Background: each steering axle of a tracked rig has a cross tube that must be joined to the two plates that turn on its kingpin. Two of these parts, side by side, make that joint; 48 are needed a year.

From the kingpin's axis, and from the top of the lower plate:
- Cross tube: 200 mm outside, axis 152 mm out and 75.5 mm up, 104 mm wide.
- Upper plate: its underside is 168 mm up. It reaches 95 mm out, the lower plate 85 mm.
- The kingpin, 40 mm across, runs between the two parts, which stand 50 mm apart.
- Worst load: both track pods rest their noses on a step. That is 7.6 kN·m, felt as 39 kN on the upper plate, 181 mm up, and the same on the lower one in the opposite sense.

Everything here lies in one plane, so a flat plate on edge carries it best: a rectangle 100 by 168 mm with a 200 mm arc cut out, in which the cross tube is welded. The laser cuts the arc to fit, and the part needs no machining, since the pivot holes are bored in line after welding.

The narrowest place is level with the tube's axis, where 57 mm is left. In truth the tube's weld takes over much of the load above that line. If it took none, 39 kN at 105 mm would bend two necks of 15 by 57 mm to about 253 MPa, still under the 355 of S355. That is why I choose 15 mm plate.

The inner edge starts 5 mm behind the kingpin's axis, so the plates hold the upper and lower plates right beside the pivot. The 50 mm spacing leaves 5 mm on each side of the pin.

The model, in FreeCAD:

```python
"""Yoke web, drawn flat: x from the rig's middle, with the kingpin's axis at 608; y up from the ground, with the lower plate's top at 194."""

import FreeCAD as App
import Part
from FreeCAD import Vector
from math import cos, radians, sin

WALL = 8
KEEL_Z = 157
SHELF_Z = 390
FLOOR_Z = KEEL_Z + WALL
BELT_T = 13
ROLLER_R = 48
RUN_ANGLE, RUN_OFFSET = 29, 262
ROLLER_X = (132, 288)
ROLLERS = [(x, (RUN_OFFSET - ROLLER_R - x * sin(radians(RUN_ANGLE))) / cos(radians(RUN_ANGLE))) for x in ROLLER_X]
POD_DOWN = 22
AXLE_X = 760
AXLE_Z = ROLLERS[0][0] * sin(radians(POD_DOWN)) + ROLLERS[0][1] * cos(radians(POD_DOWN)) + ROLLER_R + BELT_T
SLEEVE_R = 100
KINGPIN_X = 608
BUSH_FLANGE = 2.75
YOKE_T = 25
YOKE_WEB_T = 15
TILLER_Z, YOKE_LUG_Z = FLOOR_Z + 4, SHELF_Z - BUSH_FLANGE - YOKE_T

web = Part.makeBox(100, YOKE_LUG_Z - TILLER_Z - YOKE_T, YOKE_WEB_T, Vector(KINGPIN_X - 5, TILLER_Z + YOKE_T, 0))
sleeve = Part.makeCylinder(SLEEVE_R, YOKE_WEB_T + 2, Vector(AXLE_X, AXLE_Z, -1))

result = web.cut(sleeve)
Part.show(result)
```
